A hopper's trough stands over a conveyor belt. Its two upright side walls, of 2 mm stainless, need a foot each to bolt it to the frame. One design should fit left and right.

Datum: the wall's outer face, the top of the frame's ledge, and the middle between two M6 bolts. The bolts stand 24 mm out from the wall, 110 mm apart. The ledge begins 6.5 mm out from the wall. Lengthwise, 156 mm are free toward the front and 149 toward the rear; upward, 100.

Hopper and parts weigh about 810 N together, half on each side. Parts slide along the wall's inner face, so nothing may stick out there. The hopper is wiped wet. Yearly: 120.

An angle does it: one leg on the wall, one on the ledge. It is folded from 2 mm 304, the same as the wall, which suits spot welding. Spots leave the inner face without a bead or a screw head, so parts slide past.

Five spots, 55 mm apart and 22 mm up, share 405 N: 81 N each on average. The upright leg is 38 mm high, which leaves room for the electrodes above the bend. The only marks are shallow dimples, 8 mm wide, on the outside.

The foot is 33 mm wide and has two 6.6 mm holes. It rests on the ledge from 6.5 mm out, so the load has a short lever and the sheet hardly bends.

At 294 mm it supports most of the wall's length. Holes and spots lie evenly about the middle, so the piece turned round serves the other side. It is laser cut, folded and brushed.

The part in CadQuery (millimetres):

```python
"""Trough angle. Spot welded to the wall at x = 0."""

import cadquery as cq

CLEAR = {3: 3.4, 4: 4.5, 5: 5.5, 6: 6.6, 8: 9, 10: 11}  # clearance holes by thread
SHEET = 2
LEDGE_X = 153
LEDGE_BOLT_X, LEDGE_BOLT_YS = 144, (42, 152, 262)
TROUGH_X = 120
ANGLE_FRONT, ANGLE_H = 60, 38
SPOTS, SPOT_PITCH, SPOT_Z, SPOT_D, SPOT_DEPTH = 5, 55, 22, 8, 0.15  # the dimples of its spot welds

ANGLE_MID = sum(LEDGE_BOLT_YS[1:]) / 2
ANGLE_W = LEDGE_X - TROUGH_X


def plain_angle():
    return (
        cq.Workplane("XZ")
        .polyline([(0, ANGLE_H), (0, 0), (ANGLE_W, 0), (ANGLE_W, SHEET), (SHEET, SHEET), (SHEET, ANGLE_H)])
        .close()
        .extrude(ANGLE_MID - ANGLE_FRONT, both=True)
        # bent to an inside radius of one thickness
        .edges(cq.selectors.NearestToPointSelector((SHEET, 0, SHEET)))
        .fillet(SHEET)
        .edges(cq.selectors.NearestToPointSelector((0, 0, 0)))
        .fillet(2 * SHEET)
        .copyWorkplane(cq.Workplane("XY", origin=(LEDGE_BOLT_X - TROUGH_X, 0, SHEET)))
        .pushPoints([(0, y - ANGLE_MID) for y in LEDGE_BOLT_YS[1:]])
        .hole(CLEAR[6], SHEET)
    )


result = (
    plain_angle()
    .copyWorkplane(cq.Workplane("YZ", origin=(SHEET, 0, SPOT_Z)))
    .rarray(SPOT_PITCH, 1, SPOTS, 1)
    .circle(SPOT_D / 2)
    .cutBlind(-SPOT_DEPTH)
)
```
